We need the member that ties the left and right posts of a welded machine frame. Three are used per machine, at 60 machines a year, so 180. The posts are 50 mm square and their inner faces stand 1312 mm apart; the rail closes against both faces and is welded all round.

The hardest-loaded of the three carries a jack arm. That arm brings 2430 N downward, 211 mm behind the rail's centre line and 176 mm from the right post. On this rail and one other, cross members 50 mm high meet it flush at top and bottom. Under the same two rails a 2 mm floor pan is stitched on, its edge along the rail's centre line. The frame is powder coated after welding and stands in a dry hall.

The load both bends and twists the rail, so I want a closed section. Square tube 50 x 50 x 5 in S235 matches the posts and cross members and welds to them without packing.

Bending is 2430 x 1136 x 176 / 1312 = 370 N m. Over a section modulus of about 11,300 mm³ that is 33 MPa. The twist is 2430 x 0.211 = 513 N m, of which some 444 N m goes to the near post: about 22 MPa of shear. S235 has ample room, and the stiffness keeps the jack upright.

The tube is sawn square to 1312 mm and its ends are deburred 0.3 mm inside and out. Welding both ends shuts the air in, so a 4 mm vent is drilled at mid-length. It faces down, where nothing collects in it. It lies 12 mm off the centre line: on that line, the floor pan would cover half of it on two of the rails, and a stitch at the pan's edge would shut it. Those two rails are welded in with the vent on the side that the pan leaves free, 10 mm clear of the pan's edge. The pan lies between them, so one of the two is turned end for end; the third rail may lie either way.

The model, in CadQuery:

```python
"""Long rail. z runs along it from the left post's face to the right one's; -Y faces down in the machine, and X to the rear.

The front lower rail is turned end for end, so that its vent clears the floor pan too.
"""

import cadquery as cq

TUBE, TUBE_WALL, TUBE_R = 50, 5, 7.5
POST_X = 681
POST_IN = POST_X - TUBE / 2
VENT, VENT_OFF = 4, 12  # diameter; distance from the centre line, where the floor pan's edge lies
EDGE_BREAK = 0.3


def tube(w, h, wall, r, length):
    """A length of hollow section along z, deburred inside and out at the saw."""
    bore = (
        cq.Workplane("XY")
        .rect(w - 2 * wall, h - 2 * wall)
        .extrude(length)
        .edges("|Z")
        .fillet(r - wall)
    )
    return (
        cq.Workplane("XY")
        .rect(w, h)
        .extrude(length)
        .edges("|Z")
        .fillet(r)
        .cut(bore)
        .faces("<Z or >Z")
        .edges()
        .chamfer(EDGE_BREAK)
    )


def make_long_rail():
    vent = (
        cq.Workplane("XZ", origin=(VENT_OFF, -TUBE / 2, POST_IN))
        .circle(VENT / 2)
        .extrude(-6)
    )
    return tube(TUBE, TUBE, TUBE_WALL, TUBE_R, 2 * POST_IN).cut(vent)


result = make_long_rail()
```
